- Two jobs on a solder nozzle: spread the clamping force of the screw on which the nozzle's holder swivels, and strike the stop that ends the nozzle's upward stroke.
- Datum: the holder's front face, on the swivel axis.
- An M5 socket screw, head 8.5 mm across, runs through this piece and the 12 mm holder into the carrier behind.
- The stop is the end of an upright M3 screw, straight above the axis and 9 mm in front of the datum. It can be set in height.
- The piece moves up and down in the window of a plate that lies 4 to 14 mm in front of the datum. The window's nearest side is 11 mm from the axis; its top edge is 15 mm above it.
- It strikes with 60 N each cycle.
- The operator may leave it turned to any angle.
- Needed: 300 a year.

Because the piece may end up at any angle, it is round: the stop then always meets the same height. The window's near side allows a radius of 11 mm, and a diameter of 21 mm leaves 0.5 mm free.

It is 14 mm thick, so it reaches from the holder to the plate's front face. The stop screw, 9 mm out, lands fully on the rim, clear of the 1 mm chamfer at the front edge.

The bore is 5.5 mm for the M5 screw. The clamped faces hold the 60 N by friction; should they slip, the disc shifts by only 0.25 mm before it rests on the screw.

Aluminium 6061 is enough for this load and adds little to the moving nozzle. The disc is turned from bar, bored and parted off, then tumbled and anodised.

CAD program (OpenSCAD, mm):

```openscad
// Swivel disc.

$fn = 96;

CLEAR_5 = 5.5;
SWIVEL_D = 21;
SWIVEL_T = 14;
CHAMFER = 1;

module disc() {
    rotate_extrude()
        polygon([
            [CLEAR_5 / 2, 0],
            [SWIVEL_D / 2, 0],
            [SWIVEL_D / 2, SWIVEL_T - CHAMFER],
            [SWIVEL_D / 2 - CHAMFER, SWIVEL_T],
            [CLEAR_5 / 2, SWIVEL_T]
        ]);
}

disc();
```
